Design the cage for one row of a crossed-roller guide that carries a microscope stage. Two hardened rails, 11 mm wide and 90 long, face each other 1.6 mm apart, each with a 90° vee. Between them run eight steel rollers, 4 mm in diameter and 3.8 long, their axes alternately at +45° and -45° to the gap.

One rail moves 29 mm along the other, and the cage follows at half that. At both ends of travel the rails overlap over 75.5 mm. Spread the rollers over at least 50 mm, because the stage overhangs.

The row is loaded on the bench and fed in between the rails from one end, so no roller may fall out on the way. The cage carries no load. The guide runs dry or lightly greased, indoors. We need 1,200 a year.

With 1.6 mm between the rails, the cage is a strip 1.2 thick, which leaves 0.2 on each side. It is 9 wide, inside the rails' 11, and 70 long, inside the 75.5 overlap. Eight pockets at 8 mm pitch spread the rollers over 56 mm.

Each pocket is a slanted bore with 0.2 of play on diameter and length, turned the other way at every second roller. To keep the rollers in, two lips 1.6 wide stand over opposite ends of each pocket, their tips 4.9 apart across the strip. A roller measures 5.5 over its corners, so it has to be twisted in past the lips, which spring back.

That calls for a tough, springy and slippery plastic: acetal. Eight slanted pockets with lips would be slow to machine, and 1,200 a year pays for a mould. Posts of the core pass through the strip under each lip, so the tool needs no slides.

The part in FreeCAD (millimetres):

```python
"""Roller cage. Each roller is twisted into a slanted pocket, whose two lips spring over its ends and keep it"""

from math import sqrt

import FreeCAD as App
import Part
from FreeCAD import Vector

X, Y, Z = Vector(1, 0, 0), Vector(0, 1, 0), Vector(0, 0, 1)

ROLLER_D, ROLLER_L, ROLLER_PITCH, ROLLERS = 4, 3.8, 8, 8
ROLLER_Z = [(k - (ROLLERS - 1) / 2) * ROLLER_PITCH for k in range(ROLLERS)]
CAGE_T, CAGE_W, CAGE_L, CAGE_PLAY, CAGE_LIP_W, CAGE_MOUTH = 1.2, 9, 70, 0.2, 1.6, 4.9  # a roller is 5.5 over its corners


def centred_box(x, y, z):
    return Part.makeBox(x, y, z, Vector(-x / 2, -y / 2, -z / 2))


d, half, tip = ROLLER_D + CAGE_PLAY, CAGE_T / 2, CAGE_MOUTH / 2
root, end = d / sqrt(2), (ROLLER_L + CAGE_PLAY) / sqrt(2)
lip = [(root, -half), (root, end - root), (tip, end - tip), (tip, half)]

along = (X + Y) * (1 / sqrt(2))
pocket = Part.makeCylinder(d / 2, 2 * d, along * -d, along)
pocket = pocket.fuse(centred_box(CAGE_LIP_W, CAGE_T, d + CAGE_PLAY))
pocket = pocket.cut(centred_box(4 * d, 4 * d, CAGE_LIP_W))
points = [Vector(x, y, -CAGE_LIP_W / 2) for x, y in lip + [(-x, -y) for x, y in lip]]
mouth = Part.Face(Part.makePolygon(points + points[:1])).extrude(Z * CAGE_LIP_W)
pocket = pocket.fuse(mouth).removeSplitter()

part = centred_box(CAGE_W, CAGE_T, CAGE_L)
part = part.makeFillet(1, [e for e in part.Edges if e.BoundBox.YLength > half])
part = part.cut([pocket.rotated(Vector(), Y, 180 * (k % 2)).translated(Z * z) for k, z in enumerate(ROLLER_Z)])

result = part.removeSplitter()
Part.show(result)
```
